Needed: 160 a year of the body that holds seven sliding roller plates of a wire straightener. Datum: middle of the underside; the wire runs lengthwise 54.75 mm above it. Sizes in mm.

- Plates: 38.05 wide, 133.35 long, 18.95 thick, side by side, tops 10.8 below the wire. Each slides 12.7 across it.
- Each plate is pushed at the middle of both ends by 3/8-16 screws, 38.1 long, with up to 6.35 unthreaded under the head.
- Two cap strips lie 0.05 above the plates, inner edges 57.45 from the wire. Their 5/16-18 screws reach 12.7 down at x ±49 and ±133.35, y ±82.55.
- A bar below: a lip touches one long side at y 98.425; 1/2-13 screws rise 15.9 at x ±146.05, y 74.5.
- A wire guide, body 16.8, collar 21.6 × 3, total length 13.5, sits flush in either end, locked by a 1/4-28 set screw from above. The screw's 3.2 tip stands in a groove round the guide, 3.6 wide, its middle 8.25 from the guide's outer face.
- Neighbouring housings start at x ±171.4.
- Loads: 2.7 kN across the wire at each inner plate, 1.5 kN along it.

Plates, caps and guides all refer to one wire line, so I cut their seats in one piece of C45 plate, milled and blackened. A casting pattern would not pay at 160 a year.

The pocket is 266.75 × 146.05 × 19 mm. That gives 0.4 mm of play along the row and 0.05 mm under the caps. Its floor is sunk 1 mm in the middle, so plates ride on two ledges 20.5 mm wide. Corner reliefs of 8 mm radius let the square plates reach the walls.

The long walls are 25.4 mm thick. A 38.1 mm screw then reaches 12.7 mm into the pocket, the full travel. Each hole is opened to 9.8 mm for its first 7.35 mm to take the unthreaded neck, which leaves 18 mm of thread.

The end walls are 34.9 mm thick and hold the blind threads for the bar. A stepped lug 16.5 mm thick on each carries a counterbored guide seat, with a lead-in for when it is empty.

CAD program (CadQuery, mm):

```python
"""Housing. Origin: middle of the underside; the wire runs along x."""

from math import radians, tan
import cadquery as cq

IN = 25.4
UNF_1_4 = (IN / 4, IN / 28)
UNC_5_16 = (5 / 16 * IN, IN / 18)
UNC_3_8 = (3 / 8 * IN, IN / 16)
UNC_1_2 = (IN / 2, IN / 13)
DRILL_POINT = 140
ROLLER_W = 20.6
SHIM_T = 0.5
BANK_L, BANK_W, BANK_H = 13.25 * IN, 7.75 * IN, 44
PLATES, PITCH, PLAY = 7, 1.5 * IN, 0.05
WALL = IN
POCKET_L, POCKET_W, POCKET_DEPTH = PLATES * PITCH + PLAY, BANK_W - 2 * WALL, 19
CORNER_R = 8  # reliefs that clear the plates' corners
RECESS_W, RECESS_DEPTH = 105, 1  # leaves two ledges for the plates
LUG_T, LUG_W, LUG_H, LUG_CHAMFER = 16.5, 2.375 * IN, 73, 3
SHOULDER_W, SHOULDER_H = 4.5 * IN, 54
FLOOR_Z = BANK_H - POCKET_DEPTH
ADJUSTER_Z = BANK_H - POCKET_DEPTH / 2
ADJUSTER_NECK = IN / 4  # the most that an IFI-115 screw of this length has without thread
RUNOUT_D, RUNOUT_DEPTH = 9.8, ADJUSTER_NECK + 1  # takes that neck
PLATE_XS = [(i - (PLATES - 1) / 2) * PITCH for i in range(PLATES)]
LUG_XS = [-(BANK_L - LUG_T) / 2, (BANK_L - LUG_T) / 2]
FOOT_SPAN, FOOT_Y = 11.5 * IN, 74.5  # the screws from the bar
FOOT_XS = [-FOOT_SPAN / 2, FOOT_SPAN / 2]
FOOT_THREAD = 20
PLATE_T = POCKET_DEPTH - PLAY
PLATE_TOP = FLOOR_Z + PLATE_T
WIRE_Z = PLATE_TOP + SHIM_T + ROLLER_W / 2
CAP_SCREW_XS, CAP_SCREW_Y = [-5.25 * IN, -49, 49, 5.25 * IN], 3.25 * IN
CAP_THREAD = 16
SEAT_D, COLLAR_SEAT_D, COLLAR_T = 17, 22, 3
SEAT_LEAD = 1  # leads the wire's end into a seat that has no guide
TAP_DRILL = {UNF_1_4: 5.5, UNC_5_16: 6.6, UNC_3_8: 8, UNC_1_2: 10.8}


def drilled_depth(thread, depth):
    """Full-diameter depth of the tap drill under a blind thread."""
    return depth + 2.5 * thread[1]


def blind_thread(thread, depth):
    """The room that a blind tapped hole takes, down from z = 0."""
    major, core, floor = thread[0] / 2, TAP_DRILL[thread] / 2, drilled_depth(thread, depth)
    point = core / tan(radians(DRILL_POINT / 2))
    return (
        cq.Workplane("XZ")
        .polyline([(0, 0), (0, -floor - point), (core, -floor), (core, -depth), (major, -depth), (major, 0)])
        .close()
        .revolve(360, (0, 0, 0), (0, 1, 0))
    )


housing = cq.Workplane("XY").box(BANK_L, BANK_W, BANK_H, centered=(True, True, False))

# End lugs
lug_side = [
    (SHOULDER_W / 2, 0),
    (SHOULDER_W / 2, SHOULDER_H - LUG_CHAMFER),
    (SHOULDER_W / 2 - LUG_CHAMFER, SHOULDER_H),
    (LUG_W / 2, SHOULDER_H),
    (LUG_W / 2, LUG_H - LUG_CHAMFER),
    (LUG_W / 2 - LUG_CHAMFER, LUG_H),
]
lug_outline = lug_side + [(-y, z) for y, z in reversed(lug_side)]
for x in LUG_XS:
    lug = cq.Workplane("YZ", origin=(x, 0, 0)).polyline(lug_outline).close().extrude(LUG_T / 2, both=True)
    housing = housing.union(lug)

# Pocket, corner reliefs and floor recess
pocket = cq.Workplane("XY", origin=(0, 0, BANK_H)).rect(POCKET_L, POCKET_W).extrude(-POCKET_DEPTH)
reliefs = (
    cq.Workplane("XY", origin=(0, 0, BANK_H))
    .pushPoints([(0, side * (POCKET_W / 2 - CORNER_R)) for side in (-1, 1)])
    .slot2D(POCKET_L + 2 * CORNER_R, 2 * CORNER_R)
    .extrude(-POCKET_DEPTH)
)
recess = (
    cq.Workplane("XY", origin=(0, 0, FLOOR_Z))
    .rect(POCKET_L, RECESS_W)
    .extrude(-RECESS_DEPTH)
    .edges("|Z")
    .fillet(CORNER_R)
)
housing = housing.cut(pocket.union(reliefs)).cut(recess)

# Threads for the adjusting screws, the caps and the bar
for side in (-1, 1):
    wall = cq.Plane((0, side * BANK_W / 2, ADJUSTER_Z), (1, 0, 0), (0, side, 0))
    housing = (
        housing.copyWorkplane(cq.Workplane(wall))
        .pushPoints([(x, 0) for x in PLATE_XS])
        .cboreHole(UNC_3_8[0], RUNOUT_D, RUNOUT_DEPTH, WALL)
    )
cap_thread = blind_thread(UNC_5_16, CAP_THREAD)
for x in CAP_SCREW_XS:
    for side in (-1, 1):
        housing = housing.cut(cap_thread.translate((x, side * CAP_SCREW_Y, BANK_H)))
foot_thread = blind_thread(UNC_1_2, FOOT_THREAD).rotate((0, 0, 0), (1, 0, 0), 180)
for x in FOOT_XS:
    housing = housing.cut(foot_thread.translate((x, FOOT_Y, 0)))

# Guide seats and their set screws
END_X = BANK_L / 2
seat = (
    cq.Workplane("XZ", origin=(0, 0, WIRE_Z))
    .polyline([
        (END_X, 0),
        (END_X, COLLAR_SEAT_D / 2),
        (END_X - COLLAR_T, COLLAR_SEAT_D / 2),
        (END_X - COLLAR_T, SEAT_D / 2 + SEAT_LEAD),
        (END_X - COLLAR_T - SEAT_LEAD, SEAT_D / 2),
        (END_X - LUG_T, SEAT_D / 2),
        (END_X - LUG_T, 0),
    ])
    .close()
    .revolve(360, (0, 0, 0), (1, 0, 0))
)
housing = housing.cut(seat).cut(seat.mirror("YZ"))
housing = (
    housing.copyWorkplane(cq.Workplane("XY", origin=(0, 0, LUG_H)))
    .pushPoints([(x, 0) for x in LUG_XS])
    .hole(UNF_1_4[0], LUG_H - WIRE_Z)
)

result = housing
```
